A spray tank's filler cap hangs on a plastic tether so that it isn't lost in the field. Design the anchor for the tether on the tank's neck. Heights are above the neck's flange.

- Neck: plain, 102 mm outside, from 0 to 16 mm; above that a 102 mm thread, over which the anchor has to pass.
- The closed cap's rim comes down to 15 mm.
- Tether: an eye 6 mm wide and 8 mm across, with a 3.4 mm hole. Its centre is 61 mm from the neck's axis at 5.5 mm height, and the hole lies level, along the neck's tangent.
- The neck must not be drilled.
- Undiluted crop chemicals run down over it.
- 500 a year.

I let one M3 screw hold the eye and grip the neck, so the anchor is a split ring with a lug on each side of the slit. The slit is 10 mm wide, so the eye sits in it with 2 mm free on either side. Tightening the screw can close those 4 mm, which takes about 1.3 mm off the bore. Ring and neck are mouldings that can each be some 0.4 mm off, so the ring can start 0.8 mm loose, and the screw still clamps it. A 7 mm slit would hold the eye more closely, but it takes only 0.3 mm off the bore: the ring could stay 0.5 mm loose and come off over the thread with the cap.

Polypropylene resists the chemicals and is springy enough to pass over the thread. The ring is 11 mm high, so 4 mm stay free under the cap. It is 107 mm across, and the 4 mm lugs reach out past the eye. They are 18 mm over both, which leaves an M3 x 25 screw enough length for its nut.

The bore is 102 mm near the foot and widens by 0.25 mm upward as draft, with a 0.5 mm lead-in below. The gate lies opposite the slit, so the plastic flows equally round both sides. The screw's hole runs across the mould's pull and is drilled afterwards in a jig, which saves a slide.

The part in build123d (millimetres):

```python
"""Neck ring. Heights here count from 4 mm below the top of the neck's flange, so the ring's foot is at 4."""

import math
from collections import namedtuple
from build123d import *

PITCH = {2.5: 0.45, 3: 0.5, 4: 0.7, 5: 0.8, 6: 1, 12: 1.75}  # ISO metric coarse
FREE = {3: 3.4, 4: 4.5}  # clearance holes
UP = (0, 0, 1)
Hole = namedtuple("Hole", "at along d depth kind sink", defaults=("plain", 0))


def mirrored(half):
    """The corners of an outline that is symmetric about its second axis, from those of its right half."""
    return [*half, *[(-c[0], *c[1:]) for c in reversed(half) if c[0]]]


def outline(corners, plane=Plane.XY):
    """A face through corners (u, v) or (u, v, radius)."""
    face = Face(Wire.make_polygon([c[:2] for c in corners]))
    for u, v, *radius in corners:
        if radius and radius[0]:
            face = face.fillet_2d(radius[0], [min(face.vertices(), key=lambda p: math.hypot(p.X - u, p.Y - v))])
    return plane * (face if face.normal_at().Z > 0 else -face)


def pin(at, along, d, length, d_end=None):
    """A cylinder, or a cone for draft."""
    plane = Plane(at, z_dir=along)
    return Solid.make_cone(d / 2, d_end / 2, length, plane) if d_end is not None else Solid.make_cylinder(d / 2, length, plane)


def pilot_depth(hole):
    return hole.depth + 3 * PITCH[hole.d]


def drilled(holes):
    """What a list of holes takes away."""
    cutters = []
    for hole in holes:
        cutters.append(pin(hole.at, hole.along, hole.d, hole.depth))
        if hole.kind == "tap":
            cutters.append(pin(hole.at, hole.along, hole.d - PITCH[hole.d], pilot_depth(hole)))
        if hole.sink:
            cutters.append(pin(hole.at, hole.along, hole.sink, hole.sink / 2, 0))
    return cutters


def level(z):
    return Plane.XY.offset(z)


NECK_D = 102
TETHER_EYE = 6
TETHER_PIN = (-61, 9.5)
RING_D, RING_H, RING_LUG = 107, 11, 4
RING_FOOT, RING_LEAD_IN = TETHER_PIN[1] - RING_H / 2, 0.5  # the bore is narrowest just above its lead-in
RING_GAP = TETHER_EYE / 2 + 2  # half the slit: it can close by 4, so that the ring grips in spite of both mouldings' scatter
RING_HOLES = [Hole((RING_GAP + RING_LUG, *TETHER_PIN), (-1, 0, 0), FREE[3], 2 * (RING_GAP + RING_LUG))]


def ring_lead_in():
    return pin((0, 0, RING_FOOT), UP, NECK_D + 2 * RING_LEAD_IN, RING_LEAD_IN, NECK_D)


holes = RING_HOLES

with BuildPart() as ring:
    add(pin((0, 0, RING_FOOT), UP, RING_D, RING_H, RING_D - 0.4))
    extrude(outline(mirrored([(RING_GAP + RING_LUG, TETHER_PIN[0] - 5, 1), (RING_GAP + RING_LUG, -NECK_D / 3)]), level(RING_FOOT)), RING_H, taper=0.6)
    add([ring_lead_in(), pin((0, 0, RING_FOOT + RING_LEAD_IN), UP, NECK_D, RING_H, NECK_D + 0.25)], mode=Mode.SUBTRACT)
    extrude(outline(mirrored([(RING_GAP, -RING_D), (RING_GAP, 0)]), level(RING_FOOT)), RING_H, taper=-0.6, mode=Mode.SUBTRACT)
    if holes:
        add(drilled(holes), mode=Mode.SUBTRACT)

result = ring.part
```
